- This plate holds the four rail blocks in which a palletizer's mast slides up and down.
- Datum: the plate's lower end and its vertical centre line.
- Blocks: centres at 55 and 645 mm height, 48 mm to either side. Each has a steel body 70 mm high with four M8 threads on a 40 mm square, and needs a flat seat.
- The carriage deck meets the plate from 411.5 to 431.5 mm. Below it, two gussets 12 mm thick support the plate's back, 89 mm to either side; above it, two upright plates join its edges at 95 mm, up to 700 mm.
- A rubber buffer, 50 mm across with an M10 stud 12 mm long, sits in the middle of each end and takes 45 kN.
- The lower pair of blocks loads the plate with up to 20 kN square to its face, the upper pair with 16 kN the other way.
- Stone dust. 30 a year.

Bending between the gussets sets the thickness. A lower block brings 10 kN, 41 mm from the nearest gusset, which is 410 N m. Over the block's 70 mm of steel, less two 9 mm holes, a 24 mm plate sees 410 000 / (52 x 24² / 6) = 82 MPa. At 12 mm it would be 329 MPa, past the yield of S235.

The outline is a rectangle of 700 x 190 mm, so it is sawn from flat bar. The uprights then meet its edges and end level with its top. Shims under the blocks are ground to suit, because the blocks would bind on a rolled surface.

Sixteen clearance holes of 9 mm let the block screws come from the back, where a key reaches them with the mast in place. Each end has an M10 hole 18 mm deep, in the middle of the thickness. The buffers press there in line with the plate and don't bend it. But the bare edge is too narrow a seat: a 50 mm buffer hangs over its 24 mm by 13 mm on each side, so only 1150 of its 1960 mm² are backed, and 45 kN press on them with 39 MPa instead of 23. So each end has a steel pad on both faces, 30 mm wide, 30 mm high and 13 mm thick, flush with the end and welded along its upper and lower edges. The weld at the plate's end lies in a 5 mm bevel on the pad and is ground flush, so that the buffer sits flat. The pads pass between the rail blocks, which stand 36 mm apart, and bring the backing to 94% and the pressure under 25 MPa. A pad on the back has to pass the carriage deck, so the plate goes through the deck's opening clear of the edge, and is then pushed against it.

The part in build123d (millimetres):

```python
"""Guide plate, laid flat: x runs up from its lower end, y across from its centre line, z from the blocks' face to its back."""

from collections import namedtuple
from itertools import product as pairs
from build123d import *

RIGHT, LEFT, BACK, FRONT, UP, DOWN = (Vector(v) for v in ((1, 0, 0), (-1, 0, 0), (0, 1, 0), (0, -1, 0), (0, 0, 1), (0, 0, -1)))
ONWARD = (Align.MIN, Align.CENTER, Align.MIN)
CLEAR = {5: 5.5, 6: 6.6, 8: 9, 10: 11, 12: 13.5, 14: 15.5, 16: 17.5, 20: 22, 24: 26}  # ISO 273 clearance holes


def row(count, pitch, middle=0):
    return [middle + (k - (count - 1) / 2) * pitch for k in range(count)]


def grid(dx, dy, x=0, y=0):
    return list(pairs(row(2, dx, x), row(2, dy, y)))


Rail = namedtuple("Rail", "size width height waist pitch screw head sink top gap block_w block_l steel_l holes deep kn kg_m block_g")
RAIL_30 = Rail(30, 28, 26, 20.5, 80, 8, 14, 12, 45, 6, 60, 97, 70, 40, 10, 38.7, 4.5, 880)
Buffer = namedtuple("Buffer", "d h stud stud_l")
LIFT_BUFFER = Buffer(50, 30, 10, 12)
Z_RAIL_Y = 48
GUIDE_T = 24
GUIDE_W = 190
GUIDE_Z = 3060
TOWER_TOP = 3760
GUIDE_L = TOWER_TOP - GUIDE_Z
BUFFER_PAD = 30  # width and height of the pads that widen the buffers' seats
Z_BLOCKS = list(pairs((-Z_RAIL_Y, Z_RAIL_Y), (GUIDE_Z + 55, TOWER_TOP - 55)))


def drill(d, places, depth=None):
    with Locations(*places):
        Hole(d / 2, depth)


def at(x=0, y=0, z=0, up=UP, along=None):
    """The place whose z axis is up and whose x axis is along."""
    return Plane((x, y, z), along or (BACK if up.X else RIGHT), up).location


def block_holes(rail, centres):
    return [p for x, y in centres for p in grid(rail.holes, rail.holes, x, y)]


with BuildPart() as plate:
    Box(GUIDE_L, GUIDE_W, GUIDE_T, align=ONWARD)
    with Locations(*[(x, 0, GUIDE_T / 2) for x in (BUFFER_PAD / 2, GUIDE_L - BUFFER_PAD / 2)]):
        Box(BUFFER_PAD, BUFFER_PAD, LIFT_BUFFER.d)  # a pad on both faces, welded on and ground flush with the end
    drill(CLEAR[8], block_holes(RAIL_30, [(z - GUIDE_Z, y) for y, z in Z_BLOCKS]))
    drill(LIFT_BUFFER.stud, [at(x, 0, GUIDE_T / 2, RIGHT) for x in (0, GUIDE_L)], 18)

result = plate.part
```
